Joins a wire terminal to a contact tip in a switch deck. X is sideways from the shaft axis, Y up, Z along the shaft.

- Terminal face: 15.4 mm from the axis, facing 28 degrees above X. An M3.5 x 0.6 screw, 7 mm long, is tightened into it to 0.8 N m.
- Tip: a rivet with a 2.5 mm shank at X 5.8, its head on a level face at Y 11.1.
- Room: 8.2 mm along Z; a wall at X 3.0; another above, at Y 11.3 from X 9.4 to 10.7. A foot notch allows 3.8 mm below the screw's centre. Behind the terminal face the deck backs the strip, but leaves a slot 4.9 mm wide, centred on the screw, for the screw and its thread.
- A lug stands 1 mm out from one side wall at X 8.4 to 9.8, level with the strip. It is at the other edge in left-hand places; one piece must fit both.
- A 50 N wire pull acts up along the terminal face.
- 20 A continuous, 65 K rise.
- 1.4 million a year.

One strip can be conductor, nut and anchor. Brass C260 conducts well enough, bends tightly and holds a thread; silver plating keeps the joints good. At 1.4 million a year it comes from a progressive die.

- The strip is 8 x 1 mm. The least section, at the tapped hole, is 8 - 3.5 = 4.5 mm², or 4.4 A/mm² at 20 A.
- A collar drawn 1.1 mm out of the back makes the thread 2.1 mm long: 3.5 turns instead of fewer than two.
- A 62 degree bend, 0.8 mm inside radius, turns the terminal face into the level leg for the tip.
- The wall above takes 44 N of the wire's pull. The lug takes the inward part, 50 x sin 28° = 23 N. It stands in a notch 1.8 mm wide and 1.1 mm deep. Both edges have this notch, so the same piece fits left and right, and 5.8 mm² remains between them.

The part in build123d (millimetres):

```python
"""Fixed contact.

The origin is the screw's centre on the terminal face. X runs along the shaft, Y up along the face, and Z inward, the way the collar points.
CONTACT_Y, CONTACT_END and the names that end in _X are measured from the shaft axis instead, on the brief's X and Y.
"""

from math import cos, radians, sin, tan
from build123d import *

PLAY = 0.2
SLIP = 0.1
TERMINAL_ANGLE, TERMINAL_R, TERMINAL_HALF = 28, 15.4, 3.6
TERMINAL_THREAD = 3.5
STRIP_T, STRIP_W, STRIP_BEND, THREAD_COLLAR = 1, 8, 0.8, 1.1
CONTACT_Y, CONTACT_END, CONTACT_BEND = 11.1, 3.2, 90 - TERMINAL_ANGLE
CONTACT_KNEE = (CONTACT_Y - TERMINAL_R * sin(radians(TERMINAL_ANGLE))) / cos(radians(TERMINAL_ANGLE))
KNEE_X = TERMINAL_R * cos(radians(TERMINAL_ANGLE)) - CONTACT_KNEE * sin(radians(TERMINAL_ANGLE))
LOCK_X, LOCK_W, LOCK_H, LOCK_CORNER = 9.1, 1.4, 1, 0.3  # a lug of the deck stands in a notch in the strip's edge, and takes the inward part of the wire's pull
LOCK_NOTCH_W, LOCK_NOTCH_DEPTH = LOCK_W + 2 * PLAY, LOCK_H + SLIP
TIP_X = 5.8
TIP_HOLE = 2.6
UP = (Align.CENTER, Align.CENTER, Align.MIN)


def polar(r, angle):
    return Vector(r, 0).rotate(Axis.Z, angle)


knee = Vector(CONTACT_KNEE, 0)
inner = Vector(CONTACT_KNEE - STRIP_T * tan(radians(CONTACT_BEND / 2)), STRIP_T)
end = knee + polar(KNEE_X - CONTACT_END, CONTACT_BEND)
leg = Pos(0, CONTACT_KNEE) * Rot(X=CONTACT_BEND)
with BuildPart() as contact:
    with BuildSketch(Plane.YZ) as side:
        Polygon((-TERMINAL_HALF, 0), knee, end, end + polar(STRIP_T, CONTACT_BEND + 90), inner, (-TERMINAL_HALF, STRIP_T), align=None)
        fillet(side.vertices().sort_by_distance(knee)[0], STRIP_BEND + STRIP_T)
        fillet(side.vertices().sort_by_distance(inner)[0], STRIP_BEND)
    extrude(amount=STRIP_W / 2, both=True)
    Cylinder((TERMINAL_THREAD + STRIP_T) / 2, STRIP_T + THREAD_COLLAR, align=UP)
    Cylinder(TERMINAL_THREAD / 2, STRIP_T + THREAD_COLLAR, align=UP, mode=Mode.SUBTRACT)
    with Locations(leg * Pos(0, KNEE_X - TIP_X)):
        Cylinder(TIP_HOLE / 2, STRIP_T, align=UP, mode=Mode.SUBTRACT)
    with BuildSketch(leg * Pos(0, KNEE_X - LOCK_X)):  # both edges are notched, so that it fits either side of the deck
        with GridLocations(STRIP_W, 0, 2, 1):
            RectangleRounded(2 * LOCK_NOTCH_DEPTH, LOCK_NOTCH_W, LOCK_CORNER)
    extrude(amount=STRIP_T, both=True, mode=Mode.SUBTRACT)

result = contact.part
```
